At the tail of a cleaning robot's inner frame, one part must hold the rear covers and the charging contacts. Datum: the chassis plate's top is z 0, the part's rearmost upright face x 0, the centre line y 0; x points rearward.

- Chassis: M5 threads at (16, ±100).
- Equipment shelf: M4 threads at y ±80, z 189, just ahead of the part.
- Removable hatch: four M4 screws from behind at y ±108, z 47 and 322, often undone.
- Contact block: bears on x 0 at z 32, screwed from the front at y ±45.
- Rear cover: rests at z 350.5, with bosses at (−16, ±70), screwed from below.
- A camera cable passes forward at y 0, z 302.

Dock pins push the block forward with 40 N in all. Dry indoor air. 1,500 a year.

The fixing points lie in three planes, which a single sheet reaches with two bends. The top flange turns forward under the cover's bosses. The foot turns rearward, where its screws can be reached from behind.

I use 2 mm S235, laser cut, bent and zinc plated. The dock's 40 N act 32 mm above the foot, and the shelf holds the plate at 189 mm. The weakest section is beside the lower window, where 64 mm of width remain: 0.78 N m on 43 mm³, or 18 MPa. The sheet is too thin for M4 threads that are often used, so the hatch gets four clinch nuts. The plate is 244 mm wide, 14 mm beyond the hatch's screws. The camera's cable goes through a window of 180 x 105 mm with 15 mm corners; a second one like it lies below.

CAD program (build123d, mm):

```python
"""Back plate. The origin lies on the floor under the robot's drive axle: the brief's x 0, the upright's rear face, is x 168 here, and its z 0, the chassis plate's top, is z 243."""

import math
from build123d import *

HATCH_SCREWS = [(y, z) for y in (-108, 108) for z in (290, 565)]
CONTACTS_Y = (-45, 45)
CONTACT_Z = 275
BACK_LUGS = [(152, -70), (152, 70)]
CLEAR, CLINCH_HOLE = {3: 3.4, 4: 4.5, 5: 5.5, 6: 6.6, 8: 9}, {3: 4.2, 4: 5.4, 5: 6.4}
SHEET = 2
HEAVY = 4
DECK_Z = 239
DECK_TOP = DECK_Z + HEAVY
SHELF_SCREW_Z = 432
SHELF_TIES = (-80, 80)
BACK_X, BACK_HALF, BACK_TOP, BACK_FEET = 168, 122, 593.5, [(184, -100), (184, 100)]


def rod(at, way, d, length, draft=0.0):
    """A round bar from a point; with draft it grows wider along its way."""
    plane, wide = Plane(Vector(at), z_dir=way), d / 2 + length * math.tan(math.radians(draft))
    return Solid.make_cone(d / 2, wide, length, plane) if draft else Solid.make_cylinder(d / 2, length, plane)


def bores(points, way, d, depth):
    return [rod(p, way, d, depth) for p in points]


def level(points, z):
    return [Vector(x, y, z) for x, y in points]


def folded(plane, line, t, start, end):
    """Bent sheet: its middle line in a plane, bends of one thickness' radius inside, pushed from start to end."""
    line = [Vector(*p) for p in line]
    ways = [(b - a).normalized() for a, b in zip(line, line[1:])]
    lefts = [Vector(-w.Y, w.X) for w in ways]
    mitres = [lefts[0], *((a + b) / (1 + a.dot(b)) for a, b in zip(lefts, lefts[1:])), lefts[-1]]
    faces = {s: [p + m * (s * t / 2) for p, m in zip(line, mitres)] for s in (1, -1)}
    section = Face(Wire.make_polygon(faces[1] + faces[-1][::-1]))
    for k, (a, b) in enumerate(zip(ways, ways[1:]), 1):
        for s in (1, -1):
            section = section.fillet_2d(t if s * a.cross(b).Z > 0 else 2 * t, [section.vertices().sort_by_distance(faces[s][k])[0]])
    return Solid.extrude(plane.offset(start) * section, plane.z_dir * (end - start))


UP = Vector(0, 0, 1)
DOWN = Vector(0, 0, -1)
AHEAD = Vector(-1, 0, 0)
SIDE_VIEW = Plane.XZ  # sketches in it are (x, z), and its normal is -y


def hatch_seats():
    return [Vector(BACK_X, y, z) for y, z in HATCH_SCREWS]


def shelf_ties():
    return [Vector(BACK_X, y, SHELF_SCREW_Z) for y in SHELF_TIES]


def block_screws():
    return [Vector(BACK_X, y, CONTACT_Z) for y in CONTACTS_Y]


x, top, foot = BACK_X - SHEET / 2, BACK_TOP - SHEET / 2, DECK_TOP + SHEET / 2
with BuildPart() as plate:
    add(folded(SIDE_VIEW, [(BACK_LUGS[0][0] - 11, top), (x, top), (x, foot), (BACK_FEET[0][0] + 11, foot)], SHEET, -BACK_HALF, BACK_HALF))
    with BuildSketch(Plane.YZ.offset(BACK_X)):
        with Locations((0, 355), (0, 520)):
            RectangleRounded(180, 105, 15)
    extrude(amount=-SHEET, mode=Mode.SUBTRACT)
    add(bores(hatch_seats(), AHEAD, CLINCH_HOLE[4], SHEET) + bores(shelf_ties(), AHEAD, CLEAR[4], SHEET) + bores(block_screws(), AHEAD, 3.9, SHEET), mode=Mode.SUBTRACT)
    add(bores(level(BACK_LUGS, BACK_TOP), DOWN, CLEAR[4], SHEET) + bores(level(BACK_FEET, DECK_TOP), UP, CLEAR[5], SHEET), mode=Mode.SUBTRACT)

result = plate.part
```
